Lower half of a 30 g folding quadcopter's body; 200,000 a year. Millimetres from the body's centre, heights from the ground, lens toward −y.

- Dome: joins at z 18, oval half axes 19 x 21.8; 3 mm spigots reach z 17 at each pivot, screwed from below.
- Four arms: pivots at radius 23.5 on the diagonals; bore 5.14 at its top, 5.22 at z 16.3; hub radius 4.3, z 13.65 to 20.35. Each swings 90° anticlockwise from straight out. The tub stops and holds it at both ends, where the hub has 40° notches. Load: 20 N sideways or 10 N up, 15.2 out.
- Flight board: underside z 16.4; screws (±11.5, −1), 1.6 holes (±11.5, 2.4). Pegs and screws also pass through a carrier and the WiFi module above, whose top is at z 21.6; the screws are 1.4 x 8, with their heads on it. Switch (15.3, 0) and battery plug (−6.6, 15) pass downward.
- Camera: 6.2 square, y −18.4 to −15.4, centre z 18. USB mouth: tail, z 18.4.
- Battery cover: 23 wide, y −15.9 to 19, rim z 12.2; latches 4.0 and 2.8 wide.

The arms decide this piece. Each hub turns on a full-height post, 5.0 mm across at its top and 5.13 at its foot. Ten newtons at 15.2 mm give at most 152 x 2.5 / 26.4 = 14 MPa at its thinnest section, which ABS carries. A socket in the post takes the dome's spigot, so its top is held too.

The end of a curved shroud is the open stop. At 5.1 mm from the pivot it takes 20 x 15.2 / 5.1 = 60 N. A buttressed shoulder is the folded stop.

A sprung finger, 1.05 mm thick at its root and 0.9 at its tip, holds the arm. It stays bent 0.25 mm at either stop and bends 0.5 mm over the hump. A slot beside its root softens it, and lets the mould reach the bump's underside from below.

The piece is injection moulded and drawn straight up and down. The floor is 1.4 mm thick because it carries the ears, but 1.0 over the cell; the side walls are 1.0 mm.

The part in FreeCAD (millimetres):

```python
"""Tub."""

import math

import FreeCAD as App
import Part
from FreeCAD import Vector

WALL, DRAFT = 1.0, 1.0
BODY_X, BODY_Y = 19.0, 21.8  # half axes of the oval at the seam
BOTTOM_Z = 12.2
SEAM_Z = 18.0
FLOOR_T = 1.4  # it carries the ears
FLOOR_Z = BOTTOM_Z + FLOOR_T
LENS_HOLE_D = 5.6
LOCATOR_X, LOCATOR_Y, LOCATOR_UP = 16.4, 6.2, 1.2  # ribs that centre the dome
PIVOT_R, EARS = 23.5, (45, 135, 225, 315)
CAP_Z = 20.5
EAR_FLOOR_R = 5.35
SHROUD_R = 5.8
SHROUD_IN_R = 4.5
SHROUD_END, SHROUD_ROOT, BLEND_R = -40, -145, 2.0
POST_D, POST_DRAFT, SPIGOT_D, SPIGOT_Z = 5.0, 0.55, 3.0, 17.0  # the post at its top, and the cap's spigot in it
FINGER_W, FINGER_TIP_W, FINGER_T, FINGER_TIP_T = 3.8, 1.4, 1.05, 0.9  # tapered detent spring
FINGER_SLOT_L, FINGER_SLOT_W = 5.2, 1.05  # slot in the floor along its root, with round ends clear of its corners
FINGER_X, FINGER_Z, FINGER_TOP_Z = -4.55, 13.2, 20.35
BUMP_R, BUMP_Z, BUMP_PRELOAD, BUMP_LIFT = 0.5, 19.4, 0.25, 0.25  # bent so far at a stop, and so much more over a hump
BUMP_IN = BUMP_PRELOAD + BUMP_LIFT
CHEEK_L = 5.4
ARM_W = 5.8
HUB_R = 4.3
PILOT_D = 1.1
SCREW_HOLE_D = 1.6
HEAD_SEAT_D = 2.9
HEAD_SEAT_H = 1.2
BOARD_SCREW_L = 8
TIP_ROOM = 0.5
COVER_WALL = 1.1
COVER_W = 23.0
COVER_FRONT_Y = -15.9
COVER_REAR_Y = 19.0
LATCHES = [(COVER_FRONT_Y, -1, 4.0), (COVER_REAR_Y, 1, 2.8)]  # end wall, way out and width; unequal, so the cover fits one way only
LATCH_BARB = 0.45
KERB_L, KERB_H, END_KERB = 12.0, 0.8, (4.4, 6.8)
CELL_W = 20.0
CELL_L = 27.0
CELL_Y = -0.7
CELL_HEAD = 3.0
PAD_CORNER_R = 1.0
POUCH_Y = CELL_Y - CELL_HEAD / 2
VENT_X, VENT_Y, VENT_W, VENT_L = -13.9, 4.2, 1.4, 4.0  # air and lamp openings in the floor
BOARD_Z, BOARD_T = 16.4, 0.8
BOARD_TOP_Z = BOARD_Z + BOARD_T
MOUNT_X, MOUNT_Y, BOSS_D = 11.5, -1.0, 3.4
MOUNTS = [(MOUNT_X, MOUNT_Y), (-MOUNT_X, MOUNT_Y)]
PEG_D = 1.5
PEG_PITCH = 3.4
PEGS = [(x, y + PEG_PITCH) for x, y in MOUNTS]
FRONT_REST = (2.8, -12.6)
REAR_REST = (5.6, 17.8)
CARRIER_H = 3.6
WIFI_Z = BOARD_TOP_Z + CARRIER_H
BATTERY_PITCH = 2.0
SOCKET_D = 3.2
BATTERY_SOCKET_AT = (-6.6, 15.0)
CAMERA_W = 6.2
CAMERA_T = 3.0
CAMERA_Y = -18.4
USB_IN = (6.9, 1.85)
USB_SHELL_T = 0.25
USB_OPENING = (8.2, 3.0)
USB_Z = BOARD_TOP_Z + USB_SHELL_T + USB_IN[1] / 2
SLIDE_SWITCH = (8.5, 3.7, 3.5)
SLIDE_X = 15.3


def lean(height, angle=DRAFT):
    return height * math.tan(math.radians(angle))


def polar(radius, angle):
    return radius * math.cos(math.radians(angle)), radius * math.sin(math.radians(angle))


def ear_place(k):
    return App.Placement(Vector(*polar(PIVOT_R, EARS[k]), 0), App.Rotation(Vector(0, 0, 1), EARS[k]))


def at_ears(shape):
    """Copies of a shape, one at each ear's pivot."""
    return [shape.transformed(ear_place(k).toMatrix()) for k in range(len(EARS))]


def at_points(shape, points):
    """Copies of a shape, one at each (x, y)."""
    return [shape.translated(Vector(x, y, 0)) for x, y in points]


def outline(points):
    """A closed polygon through these corners."""
    return Part.makePolygon(points + [points[0]])


def turned(points, start=0, end=360):
    """A ring or sector about z, from its section as (r, z) corners."""
    section = Part.Face(outline([Vector(*polar(r, start), z) for r, z in points]))
    return section.revolve(Vector(0, 0, 0), Vector(0, 0, 1), end - start)


def block(x0, x1, y0, y1, z0, z1, draft=0):
    """A box with these sides at z0, which narrows by the draft toward z1."""
    less = lean(abs(z1 - z0), draft)
    low, high = (0, less) if z1 > z0 else (less, 0)
    x0, x1 = sorted((x0, x1))
    y0, y1 = sorted((y0, y1))
    z0, z1 = sorted((z0, z1))
    # a wedge narrows along y, so it is stood up
    wedge = Part.makeWedge(x0 + low, z0, -y1 + low, -y1 + high, x0 + high,
                           x1 - low, z1, -y0 - low, -y0 - high, x1 - high)
    return wedge.rotated(Vector(0, 0, 0), Vector(1, 0, 0), 90)


def rounded(box, radius, axis=Vector(0, 0, 1)):
    """A box with its edges along the axis rounded."""
    edges = [e for e in box.Edges
             if abs((e.Vertexes[1].Point - e.Vertexes[0].Point).normalize().dot(axis)) > 0.9]
    return box.makeFillet(radius, edges)


def floor_slot(x, y, length, width):
    """A slot along y with round ends, through the floor."""
    r = width / 2
    s = length / 2 - r
    a, b = Vector(x + r, y - s, BOTTOM_Z), Vector(x + r, y + s, BOTTOM_Z)
    c, d = Vector(x - r, y + s, BOTTOM_Z), Vector(x - r, y - s, BOTTOM_Z)
    wire = Part.Wire([
        Part.LineSegment(a, b).toShape(),
        Part.Arc(b, Vector(x, y + s + r, BOTTOM_Z), c).toShape(),
        Part.LineSegment(c, d).toShape(),
        Part.Arc(d, Vector(x, y - s - r, BOTTOM_Z), a).toShape(),
    ])
    return Part.Face(wire).extrude(Vector(0, 0, FLOOR_T))


def post(d, z0, z1, draft=DRAFT):
    """A round post or core pin, d across at z0, which narrows by the draft toward z1."""
    height = abs(z1 - z0)
    return Part.makeCone(d / 2, d / 2 - lean(height, draft), height, Vector(0, 0, z0), Vector(0, 0, 1 if z1 > z0 else -1))


def oval(inset, z0, z1, draft=DRAFT):
    """The body's oval, inset at z0 and narrowing toward z1."""
    start = -math.pi / 4  # the two halves of the wall meet inside the ears
    wires = []
    for z, less in ((z0, inset), (z1, inset + lean(abs(z1 - z0), draft))):
        ellipse = Part.Ellipse(Vector(0, BODY_Y - less, z), Vector(-(BODY_X - less), 0, z), Vector(0, 0, z))
        wires.append(Part.Wire([ellipse.toShape(start, start + math.pi),
                                ellipse.toShape(start + math.pi, start + 2 * math.pi)]))
    return Part.makeLoft(wires, True, True)


def shroud_blend(k, z):
    """The hollow blend between a shroud and the body's wall, from the seam to z."""
    reach = BLEND_R - 0.05
    wall = [Vector(BODY_X * math.cos(t), BODY_Y * math.sin(t), 0) for t in (math.radians(EARS[k] - 0.1 * n) for n in range(450))]
    pivot = ear_place(k).Base
    centres = [(p + Vector(p.x / BODY_X**2, p.y / BODY_Y**2, 0).normalize() * reach, p) for p in wall]
    centre, foot = min(centres, key=lambda c: abs((c[0] - pivot).Length - SHROUD_R - reach))
    root = [ear_place(k).multVec(Vector(*polar(r, SHROUD_ROOT + turn), 0)) for r, turn in ((SHROUD_R + 0.3, 2), (SHROUD_IN_R + 0.4, 10))]
    corners = [centre, foot + (foot - centre) * 0.3, *root, pivot + (centre - pivot).normalize() * (SHROUD_R - 0.6)]
    blend = Part.Face(outline([Vector(p.x, p.y, SEAM_Z) for p in corners])).extrude(Vector(0, 0, z - SEAM_Z))
    return blend.cut(post(2 * BLEND_R, SEAM_Z, z, -DRAFT).translated(centre))


def hub_room(z):
    """Room for a hub, and the window behind it for the detent and the leads, from z to the seam."""
    room = post(2 * SHROUD_IN_R, z, SEAM_Z, -DRAFT)
    return room.fuse(block(-6.2, -1, -ARM_W / 2, ARM_W / 2, z, SEAM_Z, -DRAFT)).removeSplitter()


def seam_holes():
    """Openings for the lens and the charging socket, half in each shell."""
    lens = Part.makeCylinder(LENS_HOLE_D / 2, 4, Vector(0, -BODY_Y + 2.5, SEAM_Z), Vector(0, -1, 0))
    width, height = USB_OPENING
    usb = block(-width / 2, width / 2, BODY_Y - 2, BODY_Y + 1, USB_Z - height / 2, USB_Z + height / 2)
    return [lens, rounded(usb, 1, Vector(0, 1, 0))]


def head_seat():
    return post(HEAD_SEAT_D, BOTTOM_Z, BOTTOM_Z + HEAD_SEAT_H)


def stop_shoulder():
    """What the folded arm's flank meets."""
    wires = []
    for z in (BOTTOM_Z, FLOOR_Z, SEAM_Z):
        face, end = -ARM_W / 2 - 0.01 - lean(max(z - FLOOR_Z, 0), 0.6), CHEEK_L - 0.1 - lean(SEAM_Z - z, 0.6)
        wires.append(outline([Vector(-5, 3.2, z), Vector(face, 3.2, z), Vector(face, end, z), Vector(-5, end, z)]))
    return Part.makeLoft(wires, True, True)


def detent_finger():
    """A leaf that stands in a recess of the floor, with a bump toward the hub."""
    back, centre = lean(FINGER_TOP_Z - FINGER_Z, 0.55), BUMP_IN - HUB_R - BUMP_R
    root = FINGER_X - 0.2
    a, b = Vector(centre, -BUMP_R, BUMP_Z), Vector(centre, BUMP_R, BUMP_Z)
    c, d = Vector(root, BUMP_R, BUMP_Z), Vector(root, -BUMP_R, BUMP_Z)
    profile = Part.Wire([
        Part.Arc(a, Vector(centre + BUMP_R, 0, BUMP_Z), b).toShape(),
        Part.LineSegment(b, c).toShape(),
        Part.LineSegment(c, d).toShape(),
        Part.LineSegment(d, a).toShape(),
    ])
    bump = Part.Face(profile).extrude(Vector(0, 0, FINGER_TOP_Z - BUMP_Z - 0.05))
    x, z = -HUB_R + BUMP_IN, FINGER_TOP_Z - 0.45
    lead_in = Part.Face(outline([Vector(x - 1, -1, z + 1), Vector(x + 1, -1, z - 1), Vector(x + 1, -1, z + 1)]))
    bump = bump.cut(lead_in.extrude(Vector(0, 2, 0)))  # lead-in for the hub
    wires = []
    for z, less, thickness, width in ((FINGER_Z, 0, FINGER_T, FINGER_W), (FINGER_TOP_Z, back, FINGER_TIP_T, FINGER_TIP_W)):
        x = FINGER_X - less
        wires.append(outline([Vector(x - thickness, -width / 2, z), Vector(x, -width / 2, z),
                              Vector(x, width / 2, z), Vector(x - thickness, width / 2, z)]))
    return Part.makeLoft(wires, True, True).fuse(bump)


def finger_slot():
    """It softens the root of a detent finger."""
    return floor_slot(FINGER_X + FINGER_SLOT_W / 2, 0, FINGER_SLOT_L, FINGER_SLOT_W)


def journal_r(z):
    """Radius of a pivot post at this height."""
    return POST_D / 2 + lean(CAP_Z - z, POST_DRAFT)


def pivot_post():
    """The hub's whole journal, with a socket for the cap's spigot."""
    socket_r = SPIGOT_D / 2 + 0.04
    return turned([(0, FLOOR_Z), (journal_r(FLOOR_Z), FLOOR_Z), (journal_r(CAP_Z - 0.3), CAP_Z - 0.3), (POST_D / 2 - 0.2, CAP_Z), (socket_r + 0.15, CAP_Z),
                   (socket_r, CAP_Z - 0.3), (socket_r - lean(CAP_Z - SPIGOT_Z, POST_DRAFT), SPIGOT_Z), (0, SPIGOT_Z)])


def board_peg():
    """A pilot on a rib from its screw boss."""
    r, top = PEG_D / 2, WIFI_Z + BOARD_T + 0.6
    tip = r - lean(top - BOARD_Z, 0.55)
    rib = block(-r - 0.15, r + 0.15, 1 - PEG_PITCH, r + 0.2, FLOOR_Z, BOARD_Z, 0.55)
    return rib.fuse(turned([(0, BOARD_Z), (r, BOARD_Z), (tip, top - 0.4), (tip - 0.2, top), (0, top)]))


def socket_width(poles, pitch):
    return (poles - 1) * pitch + 3


tub = oval(0, SEAM_Z, BOTTOM_Z)
tub = tub.fuse(at_ears(post(2 * EAR_FLOOR_R, FLOOR_Z, BOTTOM_Z)))
shroud = turned([(SHROUD_IN_R, BOTTOM_Z), (SHROUD_R - lean(SEAM_Z - BOTTOM_Z), BOTTOM_Z), (SHROUD_R, SEAM_Z), (SHROUD_IN_R, SEAM_Z)],
                SHROUD_ROOT, SHROUD_END)
tub = tub.fuse(at_ears(shroud))
tub = tub.fuse(at_ears(stop_shoulder()))
tub = tub.fuse([shroud_blend(k, BOTTOM_Z) for k in range(4)])
tub = tub.cut(oval(WALL, SEAM_Z, FLOOR_Z))

tub = tub.cut(at_ears(hub_room(FLOOR_Z)))
recess = block(FINGER_X - FINGER_T - 1, FINGER_X + FINGER_SLOT_W, -ARM_W / 2, ARM_W / 2, FINGER_Z, FLOOR_Z)  # recess for the finger
tub = tub.cut(at_ears(recess))
tub = tub.fuse(at_ears(pivot_post()))
tub = tub.cut(at_ears(head_seat()))
tub = tub.cut(at_ears(post(SCREW_HOLE_D + 0.05, SPIGOT_Z, BOTTOM_Z, 0.55)))
tub = tub.fuse(at_ears(detent_finger()))
buttress = block(-6.6, -3.3, 3.25, CHEEK_L - 0.15, FLOOR_Z, SEAM_Z - 0.1, 0.55)  # buttress behind the folded stop
tub = tub.fuse(at_ears(buttress))
tub = tub.cut(at_ears(finger_slot()))

tub = tub.fuse(at_points(board_peg(), PEGS))
tub = tub.fuse(at_points(post(BOSS_D, BOARD_Z, FLOOR_Z, -DRAFT), MOUNTS))
tub = tub.cut(at_points(post(PILOT_D, BOARD_Z, WIFI_Z + BOARD_T - BOARD_SCREW_L - TIP_ROOM, 0.55), MOUNTS))

corners = [(i, j) for i in (-1, 1) for j in (-1, 1)]
tub = tub.fuse(at_points(block(-0.6, 0.6, -0.5, 0.5, FLOOR_Z, SEAM_Z, 0.5),
                         [(i * (LOCATOR_X + 0.5), j * LOCATOR_Y) for i, j in corners]))
tub = tub.fuse(at_points(block(-0.55, 0.55, -0.55, 0.55, FLOOR_Z, SEAM_Z + LOCATOR_UP, 0.5),
                         [(i * LOCATOR_X, j * LOCATOR_Y) for i, j in corners]))

for side in (1, -1):  # slot for the camera, rests for the board and kerbs round the cover
    x = CAMERA_W / 2 + 0.1
    ribs = [
        block(side * x, side * (x + 1), -BODY_Y + 1.3, CAMERA_Y + CAMERA_T + 1.1, FLOOR_Z, SEAM_Z - 0.3, 0.5),
        block(side * (x - 1.0), side * (x + 0.5), CAMERA_Y + CAMERA_T + 0.05, CAMERA_Y + CAMERA_T + 1.05, FLOOR_Z, SEAM_Z - 0.4, 0.5),
        block(side * (x - 1.1), side * (x + 0.5), CAMERA_Y - 1.05, CAMERA_Y - 0.05, FLOOR_Z, SEAM_Z - 2, 0.5),
    ]
    ribs += at_points(block(-0.8, 0.8, -0.55, 0.55, FLOOR_Z, BOARD_Z, 0.5), [(side * rx, ry) for rx, ry in (FRONT_REST, REAR_REST)])
    ribs.append(block(side * (COVER_W / 2 + 0.1), side * (COVER_W / 2 + 1.1), -KERB_L / 2, KERB_L / 2, BOTTOM_Z, BOTTOM_Z - KERB_H, 5))
    for y, out, _ in LATCHES:
        ribs.append(block(side * END_KERB[0], side * END_KERB[1], y + out * 0.05, y + out * 1.05, BOTTOM_Z, BOTTOM_Z - KERB_H, 2))
    tub = tub.fuse(ribs)
tub = tub.fuse(block(-0.5, 0.5, CAMERA_Y - 0.5, CAMERA_Y + 1.7, FLOOR_Z, SEAM_Z - CAMERA_W / 2))
tub = tub.cut(seam_holes())

# latch slots, openings for plug and switch, and vents
slot = COVER_WALL + LATCH_BARB + 0.25
openings = [block(-width / 2 - 0.1, width / 2 + 0.1, y + out * (0.05 - slot), y + out * 0.05, BOTTOM_Z, FLOOR_Z)
            for y, out, width in LATCHES]
plug_x, plug_y = socket_width(2, BATTERY_PITCH) / 2 + 0.3, SOCKET_D / 2 + 0.3
openings += at_points(rounded(block(-plug_x, plug_x, -plug_y, plug_y, BOTTOM_Z, FLOOR_Z), 0.4), [BATTERY_SOCKET_AT])
switch_x, switch_y = SLIDE_SWITCH[1] / 2 + 0.15, SLIDE_SWITCH[0] / 2 + 0.15
openings.append(block(SLIDE_X - switch_x, SLIDE_X + switch_x, -switch_y, switch_y, BOTTOM_Z, FLOOR_Z))
openings += [floor_slot(VENT_X, y, VENT_L, VENT_W) for y in (VENT_Y, -VENT_Y)]
tub = tub.cut(openings)

# seat for the cell's foam, and room for the pouch to swell
seat_x, seat_y = (CELL_W - 1) / 2, (CELL_L - CELL_HEAD - 1) / 2
seat = block(-seat_x, seat_x, POUCH_Y - seat_y, POUCH_Y + seat_y, BOTTOM_Z, BOTTOM_Z + FLOOR_T - WALL)
tub = tub.cut(rounded(seat, PAD_CORNER_R + 0.5))

refined = tub.removeSplitter()
result = refined if refined.isValid() else tub
Part.show(result)
```
